Cover wanted for the leg's side of a knee joint on a walking frame. It keeps trousers and skin out of the moving parts and backs a glued foam pad that the leg leans on, with up to 100 N.

Sizes from the knee's axis and from the steel knee plate's face toward the leg:

- The plate is 59 mm across and 4 mm thick, with a tongue 31 mm wide running down from it.
- A stop block travels through a notch in the plate's rim and reaches 29.9 mm from the axis.
- A hollow hub, 35 mm outside and 30 mm inside, stands 4.6 mm out of the plate. Its bore must stay open.
- A circlip 1.5 mm thick lies on the plate, its lugs reaching 22.1 mm from the axis.
- Another plate, 28 mm wide and 4 mm thick, lies on the tongue up to 23 mm below the axis.
- Tapped M3 holes are 26 mm out, at 15 degrees above and 40 degrees below the forward line.

Volume: 20 a year.

The underside is all steps and pockets and the load is small, so I print it solid in PETG. It prints with the pad's face on the bed, and every pocket opens upward.

The cover is 64 mm across and 6.6 mm thick. Its recess for the hub is 35.4 mm wide and 5 mm deep, so the hub centres it, and a 1.6 mm lip with a 30 mm hole covers the hub's end without narrowing the bore. Round the recess, a pocket 45 mm across and 2 mm deep clears the circlip. Another, 4.4 mm deep, clears the lapping plate and leaves 2.2 mm of plastic over it.

A skirt 1.5 mm thick and as high as the knee plate closes the notch's rim. Its inside is 30.5 mm from the axis, so the stop block passes with 0.6 mm to spare. The skirt is open for the tongue. Two sunk M3 screws keep the face flat for the pad.

The part in OpenSCAD (millimetres):

```openscad
// Knee cap. Its seat on the knee plate is z = 0, the pad's face below and the skirt above. It is open in the middle, like the hub.

$fn = 192;

KNEE_Z = 398;  // ankle to knee
PLATE = 4;
SHEET = 2;
LEAD_IN = 0.3;
M3_CLEAR = 3.4;
FACED = 0.5;  // taken off raw plate where its thickness sets a fit
RUNNING_GAP = 1;
KNEE_BORE = 35;
KNEE_WIDTH = 7;
RING_D = 64;
HUB_BORE = 30;
SPACER_L = SHEET + RUNNING_GAP + FACED;
CLIP_SLOT = 1.6;
CLIP_EDGE = 3;
HUB_GRIP = KNEE_WIDTH + SPACER_L + PLATE - FACED;
HUB_L = HUB_GRIP + CLIP_SLOT + CLIP_EDGE;
TONGUE_W = 31;
DISC_TAIL_W = 28;
DISC_TAIL_TOP = 375;  // runs up behind the knee plate's tongue
CAP_T = 6.6;
CAP_SKIRT = 1.5;
CAP_PLAY = 0.4;
CAP_EDGE = 0.8;
CAP_CLIP_ROOM = 45;
CAP_TONGUE_ROOM = TONGUE_W + 3;
CAP_TAIL_ROOM = DISC_TAIL_W + 1.6;
CAP_SCREW_HEAD = 6.72;
CAP_SCREW_CIRCLE = 52;
CAP_SCREW_ANGLES = [-40, 15];
eps = 0.01;

// A round with a slot of that width running out of it towards -y.
module keyhole(d, w) {
    circle(d = d);
    translate([-w / 2, -RING_D]) square([w, RING_D]);
}

module blank() {
    cylinder(h = CAP_EDGE, r1 = RING_D / 2 - CAP_EDGE, r2 = RING_D / 2);
    translate([0, 0, CAP_EDGE])
        cylinder(h = CAP_T + PLATE - CAP_EDGE, d = RING_D);
}

module pilot() {
    depth = HUB_L - HUB_GRIP + CAP_PLAY;
    translate([0, 0, -depth])
        cylinder(h = depth + eps, d = KNEE_BORE + CAP_PLAY);
    translate([0, 0, -CLIP_SLOT - CAP_PLAY - LEAD_IN - eps])
        cylinder(h = LEAD_IN + 2 * eps,
                 r1 = (KNEE_BORE + CAP_PLAY) / 2 - eps,
                 r2 = (KNEE_BORE + CAP_PLAY) / 2 + LEAD_IN + eps);
}

module tail_room() {
    translate([-CAP_TAIL_ROOM / 2, DISC_TAIL_TOP - KNEE_Z + 2 * CAP_PLAY - RING_D / 2])
        offset(r = 4) offset(delta = -4)
            square([CAP_TAIL_ROOM, RING_D / 2]);
}

module screw_hole() {
    translate([0, 0, -CAP_T - eps]) {
        cylinder(h = CAP_T + 2 * eps, d = M3_CLEAR);
        cylinder(h = (CAP_SCREW_HEAD - M3_CLEAR) / 2 + eps,
                 r1 = CAP_SCREW_HEAD / 2 + eps, r2 = M3_CLEAR / 2);
    }
}

difference() {
    translate([0, 0, -CAP_T]) blank();

    // the skirt runs round the plate's rim and the stop, and is open for the tongue
    linear_extrude(PLATE + eps)
        keyhole(RING_D - 2 * CAP_SKIRT, CAP_TONGUE_ROOM);

    translate([0, 0, -CAP_T - eps])
        cylinder(h = CAP_T + 2 * eps, d = HUB_BORE);

    pilot();  // pilots on the hub's end

    // room for the circlip
    translate([0, 0, -CLIP_SLOT - CAP_PLAY])
        linear_extrude(CLIP_SLOT + CAP_PLAY + eps)
            keyhole(CAP_CLIP_ROOM, CAP_TAIL_ROOM);

    // room for the plate that lies on the tongue
    translate([0, 0, -PLATE - CAP_PLAY])
        linear_extrude(PLATE + CAP_PLAY + eps)
            tail_room();

    for (angle = CAP_SCREW_ANGLES)
        rotate([0, 0, angle])
            translate([CAP_SCREW_CIRCLE / 2, 0, 0])
                screw_hole();
}
```
